The micro servo that moves a robot hand's thumb has to sit 5 mm proud of the palm, measured from palm face to the underside of its ears. Design what goes between.

Take the output axis as datum, x toward the end where the lead leaves.
- Case: x = -16.3 to 6, 12 mm wide; it passes on through a window in the palm.
- Ear holes: 2.2 mm, at x = 8.75 and -19.05, y = 0. The palm takes M2 screws at the same places.
- Lead: leaves the case end 12 mm below the ears. The servo comes with lead and plug fitted, and they stay on.

The thumb's rod pulls with up to 22 N, 17.5 mm above the ears' underside, within 20° of the case's length. Screws clamp with 100 N each. Indoor use, 1,000 a year, no tooling.

A closed frame would have to come up from below and would catch on the lead where it leaves the case. I leave one long side open, so the riser slides on sideways above the lead.

That makes a flat C, laser-cut from 5 mm acrylic; the sheet's thickness sets the height. A 3.2 mm rail joins two arms, one under each ear, with 0.2 mm of play round the case.

The pull tips hardest at the palm, 17.5 + 5 = 22.5 mm below the rod: 22 x 22.5 = 495 N mm. Along the case that is 495/27.8 = 18 N at a screw, well below the 100 N clamp. Toward the open side the share is at most 495 x sin 20° = 169 N mm. The arms reach 2.6 mm past the screws there, so the clamp resists 2 x 100 x 2.6 = 520 N mm.

The 2.2 mm screw holes are drilled. Outer corners are rounded.

The part in CadQuery (millimetres):

```python
"""Servo riser."""

import cadquery as cq

M2_HOLE = 2.2
SERVO_L, SERVO_W, SERVO_AXIS = 22.3, 12, 6
SERVO_EAR_PITCH = 27.8
SERVO_MID = SERVO_AXIS - SERVO_L / 2
SERVO_EAR_X = (SERVO_MID + SERVO_EAR_PITCH / 2, SERVO_MID - SERVO_EAR_PITCH / 2)
WINDOW_PLAY = 0.2
RISER_T, RISER_RAIL, RISER_ARM = 5, 3.2, 2.6

RISER_HOLES = [(x, 0) for x in SERVO_EAR_X]


def make_servo_riser():
    near, far, side = SERVO_AXIS + WINDOW_PLAY, SERVO_AXIS - SERVO_L - WINDOW_PLAY, SERVO_W / 2 + WINDOW_PLAY
    right, left, rail = SERVO_EAR_X[0] + RISER_ARM, SERVO_EAR_X[1] - RISER_ARM, side + RISER_RAIL
    window = (
        cq.Workplane("XY")
        .moveTo(far, -RISER_ARM)
        .rect(near - far, side + RISER_ARM, centered=False)
        .extrude(RISER_T)
    )
    return (
        cq.Workplane("XY")
        .moveTo(left, -RISER_ARM)
        .rect(right - left, rail + RISER_ARM, centered=False)
        .extrude(RISER_T)
        .edges("|Z and <Y").fillet(2)
        .edges("|Z and >X and >Y").fillet(4)
        .edges("|Z and <X and >Y").fillet(3)
        .cut(window)
        .faces(">Z").workplane(origin=(0, 0, RISER_T))
        .pushPoints(RISER_HOLES)
        .hole(M2_HOLE)
    )


result = make_servo_riser()
```
